- Stiffens the roof of a nylon payload box, from inside, where the box hangs from a drone.
- Datum: centre of the roof.
- Four rubber mounts stand on top of the roof at (±50, ±50), each with an M4 thread 6 mm deep.
- M4 × 10 button-head screws come up from inside, through this part and the 3 mm roof.
- The payload is 1.5 kg. A hard landing pulls each mount with up to 45 N.
- Inside width: 120 mm at the middle, narrowing to 114 mm at y = ±56. The length is free to y = ±100.
- Weight counts against the payload.
- 40 a year.

The 45 N pull is small; screw preload is the real problem. About 1 kN under a 7.6 mm head on a 4.5 mm hole presses with 34 MPa, and nylon creeps under that until the screw is loose. A metal plate takes the head and spreads the force.

I use 2 mm 5052-H32, laser cut and tumbled. With the 3 mm roof it leaves 5 mm of each screw in the mount's thread.

One plate joins all four screws, so it also keeps the roof flat between them. It is 112 mm square, which gives 6 mm from hole centre to edge and about 1 mm of room at the narrow end of the box. The load comes in at the corners, so the middle is open, 64 × 84 mm, and both sides are cut back to bars 11 mm wide.

The model, in OpenSCAD:

```openscad
// Backing plate.

$fn = 96;

CORNERS = [[1, -1], [1, 1], [-1, 1], [-1, -1]];  // front right, rear right, rear left, front left
FRAME_T = 2;
ISOLATORS = [for (c = CORNERS) c * 50];  // four M4 on a 100 mm square
CLEAR_M4 = 4.5;
eps = 0.01;

module rounded_rectangle(width, height, corner) {
    offset(r = corner)
        square([width - 2 * corner, height - 2 * corner], center = true);
}

// A rounded rectangle between two x and two y of a plane.
module window(xs, ys, corner) {
    translate([(xs[0] + xs[1]) / 2, (ys[0] + ys[1]) / 2])
        rounded_rectangle(xs[1] - xs[0], ys[1] - ys[0], corner);
}

module both_sides() {
    children();
    mirror([1, 0]) children();
}

linear_extrude(height = FRAME_T)
    difference() {
        rounded_rectangle(2 * ISOLATORS[1][0] + 12, 2 * ISOLATORS[1][1] + 12, 6);
        rounded_rectangle(64, 84, 10);
        both_sides() window([43, 70], [-42, 42], 7);
        for (p = ISOLATORS)
            translate(p) circle(d = CLEAR_M4);
    }
```
